- A tag that carries a server tray's printed label. It slides out of the front panel to be read, and back in, without coming loose.
- Panel slot: 1.6 mm wide, 28.6 mm high, in 1 mm sheet.
- Guide: a fixed round spacer, 4.2 mm in diameter, square to the tag's face. It stands 12 mm behind the panel's front face, level with the middle of the slot. A screw head of 5.6 mm closes its end.
- Travel: 35 mm.
- Pushed in, at least 5 mm must stay outside to grip.
- Print fields at least 10 mm high.
- 85 mm free behind the panel. Warm air; flame class V0; must not conduct.
- Yearly need: 2,000.

A flat blank does everything here. I cut it from 1 mm polycarbonate of class V0 with a steel-rule die. It leaves 0.6 mm of play in the panel's slot and doesn't short anything if it bends inward.

The blank is 68 x 28 mm with 3 mm corners. One long slot is both guide and end stop. It is 39.2 mm long on a 4.2 mm spacer, which gives the 35 mm of travel. At 4.4 mm wide it slides freely but can't pass over the screw's 5.6 mm head.

Pushed in, 9 mm stands out for the fingers. Pulled out, 44 mm shows. The slot runs at mid-height through the inner 25 mm of that field, so the print there goes in two bands, each 11.8 mm high, above and below it.

The model, in CadQuery:

```python
"""Label tag."""

import cadquery as cq

T = 1  # thickness of the sheet
CLINCH_HOLE = 4.2  # diameter of the spacer in the slot
POST_SCREWS = [(12, 29), (12, 63)]
TAG_H = 28
TAG_OUT = 35

slot = (
    cq.Workplane("XY")
    .center(POST_SCREWS[0][0] + TAG_OUT / 2, 0)
    .slot2D(TAG_OUT + CLINCH_HOLE, CLINCH_HOLE + 0.2)
    .extrude(T)
)

tag = (
    cq.Workplane("XY")
    .center(25, 0)
    .rect(68, TAG_H)
    .extrude(T)
    .edges("|Z")
    .fillet(3)
    .cut(slot)
)

result = tag
```
